Each arm of a folding quadcopter turns 137° by hand and must click and stay at both ends. This piece does the holding. Datum: the fold axis, with heights from the arm's seam, in mm.

- The arm's root is a cylinder of radius 4.2. At each end position it has an upright vee 0.35 deep with 45° flanks, from height 0 to 3.6.
- A flat body wall stands 5.75 from the axis. It has two notches 1.04 wide and 1.3 deep, 6.1 either side of the axis, with floors at height 0.55.
- Room: 7.2 either side of the axis, heights -1.8 to 3.7. A cover closes the top.
- A stalled motor's reaction turns the arm with 7.8 mN m, and it must not let go.
- The pivot has up to 0.1 of play toward or away from the wall.
- It is dropped in from above.
- 800,000 a year.

Holding 7.8 mN m at a radius of only 4 mm takes about 2 N from a spring that fits a 1.5 mm gap. Acetal suits it, since it is springy and slides well on the root.

The piece is a bow 0.9 mm thick and 14 mm long, standing on end pads 0.6 mm off the wall. Its round-tipped wedge is preloaded by 0.25 mm, more than the pivot's play. Passing the crest takes 0.35 + 0.25 = 0.6 mm, which uses the whole gap. At about 13 N/mm and 0.5 mm on the flank, it holds 13 x 0.5 x 4.1 = 27 mN m before friction, so some relaxation is affordable.

Below the wedge the bow runs on as a skirt, 2.2 mm deep in the middle and tapering to the ends, which adds stiffness in the free height. Bending there peaks at 7.8 N x 13.5 / 4 / 0.70 mm³ = 38 MPa. Two feet in the wall's notches locate it, and a slope under the wedge leads it into the vee.

The model, in CadQuery:

```python
"""Detent spring. A bow whose end pads bear on the body's wall (y = 0), located by two feet; its bump clicks into the arm's root.

The fold axis stands at x = 0, y = 5.75, and z = 0 is 0.7 above the arm's seam."""

import math
import cadquery as cq

SPRING_T = 0.9
SPRING_H = 3.0
SPRING_L = 14.0
SPRING_PAD = 0.6
SPRING_FOOT = 6.1
SPRING_SKIRT = (2.2, 0.9)  # the bow runs on below its bump, in the middle and at the ends
BUMP_R, BUMP_FLANK, NOTCH_DEPTH = 0.35, 45, 0.35  # a wedge with a round tip, in a vee
BUMP_PRESS = 0.25  # the journal's play takes up 0.1 of this preload
SPRING_GAP = 0.05  # root to spring


def both(half):
    """The corners of one half, followed by their mirror images."""
    return half + [(-x, y) for x, y in half[::-1]]


back, front, end = SPRING_PAD, SPRING_PAD + SPRING_T, SPRING_L / 2
outer, inner = SPRING_FOOT + 0.45, SPRING_FOOT - 0.45
pads = [(end - 1, front), (end, 0.8), (end, 0), (outer, 0)]

# the skirt below the bow, tapering toward its ends
side_view = (
    cq.Workplane("XZ", origin=(0, -1, 0))
    .polyline(both([(end + 0.1, 1), (end + 0.1, -SPRING_SKIRT[1]), (1.5, -SPRING_SKIRT[0])]))
    .close()
    .extrude(-4)
)
skirt = (
    cq.Workplane("XY")
    .polyline(both([*pads, (outer, back)]))
    .close()
    .extrude(-SPRING_SKIRT[0])
    .edges("|Z and >Y")
    .fillet(0.6)
    .intersect(side_view)
)

# the bow with its feet
bow = (
    cq.Workplane("XY")
    .polyline(both([*pads, (outer, -0.7), (inner, -0.7), (inner, back)]))
    .close()
    .extrude(SPRING_H)
    .edges("|Z and >Y")
    .fillet(0.6)
    .edges("|Z and <Y")
    .fillet(0.2)
    .edges("|Z")
    .edges(cq.selectors.BoxSelector((-outer, back - 0.1, 0), (outer, back + 0.1, SPRING_H)))
    .fillet(0.3)
)

# the detent's wedge
flank = math.radians(BUMP_FLANK)
point = front + SPRING_GAP + NOTCH_DEPTH + BUMP_PRESS + BUMP_R * (1 / math.cos(flank) - 1)
half_width = 0.9 / math.tan(flank)
bump = (
    cq.Workplane("XY")
    .polyline([(0, point), (half_width, point - 0.9), (-half_width, point - 0.9)])
    .close()
    .extrude(SPRING_H)
    .edges("|Z and >Y")
    .fillet(BUMP_R)
)
root = bump.faces("<Z").wires().val()
lead = cq.Solid.makeLoft([root, root.moved(cq.Location((0, -0.45, -0.6)))])  # leads the bump into the notch

result = skirt.union(bow).union(bump).union(cq.Workplane(obj=lead))
```
